Between a flash lamp and a monochromator, one part centres the lamp, holds the condenser lens and shields the beam. Distances in mm run along the beam from the entrance slit towards the lamp. A filter wheel's face is at 7.5; its axis is 19 off the beam, and a vane on it, 23 from that axis at its nearest, sweeps out to 14.5. A fixed block from 19 to 27 has a 12 mm hole. The lamp's face is at 63, with a 15.1 hole 3.5 deep, and the lamp slides on last. The lens, biconvex, 12 in diameter, 4.2 thick and 14 in radius, must be centred at 44, and the grating behind the slit accepts f/4. Annual quantity: 600.

All the fits share one axis, so this is a turned part, in aluminium, black anodised against reflections.

From the lamp end it is 15 in diameter for 39 mm, and enters the lamp by 3. A shoulder then stops on the block at 27, and an 11.96 seat fills its 12 mm hole. A nose 7 in diameter goes on to 8.5, 1 mm short of the wheel. It can't be much thicker: its edge is 22.5 from the wheel's axis and the vane passes at 23.

The lens drops into a 12.1 bore, 23.5 deep, and rests on the edge of an 8 mm bore. That edge sets its place, and it is also the stop: 8 mm seen from 42.5 away is about f/5, so the light stays inside the f/4 grating. The nose is bored 5.5, as the beam narrows towards the slit.

CAD program (build123d, mm):

```python
"""Lamp tube. It centres the lamp, holds the condenser, and shrouds the beam up to the filter wheel.

z = 0 is the tube's lamp end, 66 from the entrance slit, and z runs towards the slit.
"""

from math import radians, tan
from build123d import *

Z = Vector(0, 0, 1)
CUT, BASE = Mode.SUBTRACT, (Align.CENTER, Align.CENTER, Align.MIN)
SHEET = 1.5
FOOT_H = 10
FLOOR = FOOT_H + SHEET
LENS_PLAY = 0.1
MONO = Vector(0, 335, FLOOR)
BLOCK_FRONT = -127
BLOCK_T = 8
LAMP_Y = 172
TUBE_D = 15
TUBE_SEAT = 12
SPIGOT = 3
TUBE_STEPS = (TUBE_D, MONO.Y + BLOCK_FRONT - LAMP_Y + SPIGOT), (TUBE_SEAT - 0.04, BLOCK_T), (7, 10.5)
CONDENSER, CONDENSER_DEPTH, CONDENSER_STOP, TUBE_BORE = (12, 4.2, 14), 23.5, (8, 37), 5.5  # the stop feeds f/5 to a grating of f/4


def posts(points, way, d, length, mode=Mode.ADD):
    with Locations(*[Plane(p, z_dir=way) for p in points]):
        Cylinder(d / 2, length, align=BASE, mode=mode)


def holes(points, way, d, depth):
    posts(points, way, d, depth, CUT)


def blind_bore(point, way, d, depth):
    """A hole that ends in the point of a 140 degree drill."""
    holes([point], way, d, depth)
    with Locations(Plane(point + way * depth, z_dir=way)):
        Cone(d / 2, 0, d / 2 * tan(radians(20)), align=BASE, mode=CUT)


def turned(*steps, bore=0, z=0):
    """A round part from (diameter, length) steps, stacked along z."""
    with BuildPart() as part:
        start = z
        for d, length in steps:
            posts([(0, 0, z)], Z, d, length)
            z += length
        if bore:
            holes([(0, 0, start)], Z, bore, z - start)
    return part.part


with BuildPart() as tube:
    add(turned(*TUBE_STEPS, bore=TUBE_BORE))
    holes([(0, 0, 0)], Z, CONDENSER[0] + LENS_PLAY, CONDENSER_DEPTH)
    blind_bore(Vector(), Z, *CONDENSER_STOP)

result = tube.part
```
